- Free-running pulley used in two places on a cableway trolley: it turns a 2.5 mm hoist line downward, and it guides a passing 4 mm haul rope.
- Runs on one 608 bearing (8 x 22 x 7 mm), centred in its width. Spacers 12 mm in diameter press on the inner ring from both sides.
- Fixed cheeks stand 18 mm apart. At the hoist, a shroud of 25.6 mm radius surrounds the rim, and the line must not get between them.
- Hoist: 0.86 kN in the line and 1.4 kN on the bearing if a line snags, 0.27 kN on the bearing normally; the line arrives up to 4.1° off square.
- Guide: light contact at 18 m/s.
- Rain and grit. Make 16 a year.

One sheave has to suit both ropes, so the groove is cut for the larger: 2.16 mm radius for the 4 mm rope, with flanks opened 25° for the line's 4.1°. The tread is 40 mm, sixteen diameters of the hoist line. The 50 mm rim makes the groove 5 mm deep and leaves 0.6 mm to the shroud, too little for a 2.5 mm line. At 17 mm wide, it has 0.5 mm on each side.

Acetal runs gently on rope and takes up little water, so the bearing can sit directly in it, with 0.15 mm of interference. A shoulder with an 18 mm bore stops the bearing on one side and clears the spacer; a groove for a circlip holds it on the other.

In a snag the line presses on the tread with 860 / (20 x 2.5) = 17 MPa, which acetal bears. Seat, circlip groove and rope groove are turned in one chucking, so the tread runs true.

CAD program (CadQuery, mm):

```python
"""Small sheave."""

import math
import cadquery as cq

BEARING = {"6201": (12, 18.4, 32, 10), "608": (8, 12.5, 22, 7), "6805": (25, 28.8, 37, 7)}  # sealed: bore, inner ring, outside, width
CIRCLIP = {"6201": (33.7, 1.3, 1.2), "608": (23, 1.1, 1)}  # DIN 472, behind the sheaves' bearings: groove, its width, the ring's thickness
GROOVE, FLANK = 0.54, 25  # a rope groove's radius in rope diameters, and how far its flanks open
PRESS = {"6201": 0.015, "608": 0.15, "rim": 0.08}  # interference of a bearing in the hub or in an acetal sheave, and of the hub in its nylon rim
SMALL_D = 50
SMALL_TREAD = 40
SMALL_WIDE = 17
HAUL_D = 4


def half_section(points):
    """The sketch of a turned piece, from (radius, height) corners."""
    return cq.Workplane("XZ").polyline(points).close()


def rope_groove(tread, d, rope):
    """The section of a round-bottomed groove."""
    r, flank = GROOVE * rope, math.radians(FLANK)
    low, wide = tread / 2 + r - r * math.sin(flank), r * math.cos(flank)
    top = wide + (d / 2 + 1 - low) * math.tan(flank)
    return (
        cq.Workplane("XZ")
        .moveTo(low, -wide)
        .threePointArc((tread / 2, 0), (low, wide))
        .lineTo(d / 2 + 1, top)
        .lineTo(d / 2 + 1, -top)
        .close()
    )


def bearing_seat(wide, bearing, seat, relief):
    """The bore of a sheave: a seat that is open toward +z and ends on a shoulder."""
    r = (BEARING[bearing][2] - PRESS[bearing]) / 2
    return [(r + 0.5, wide / 2), (r, wide / 2 - 0.5), (r, -seat), (relief / 2, -seat), (relief / 2, -wide / 2)]


def sheave_rim(d, wide):
    return [(d / 2 - 1, -wide / 2), (d / 2, 1 - wide / 2), (d / 2, wide / 2 - 1), (d / 2 - 1, wide / 2)]


SMALL_SEAT = BEARING["608"][3] / 2
SMALL_SHEAVE_SECTION = sheave_rim(SMALL_D, SMALL_WIDE) + bearing_seat(SMALL_WIDE, "608", SMALL_SEAT, 18)

circlip_groove = (
    cq.Workplane("XY", origin=(0, 0, SMALL_SEAT))
    .circle(CIRCLIP["608"][0] / 2)
    .extrude(CIRCLIP["608"][1])
)

result = (
    half_section(SMALL_SHEAVE_SECTION)
    .revolve(360, (0, 0, 0), (0, 1, 0))
    .cut(rope_groove(SMALL_TREAD, SMALL_D, HAUL_D).revolve(360, (0, 0, 0), (0, 1, 0)))
    .cut(circlip_groove)
)
```
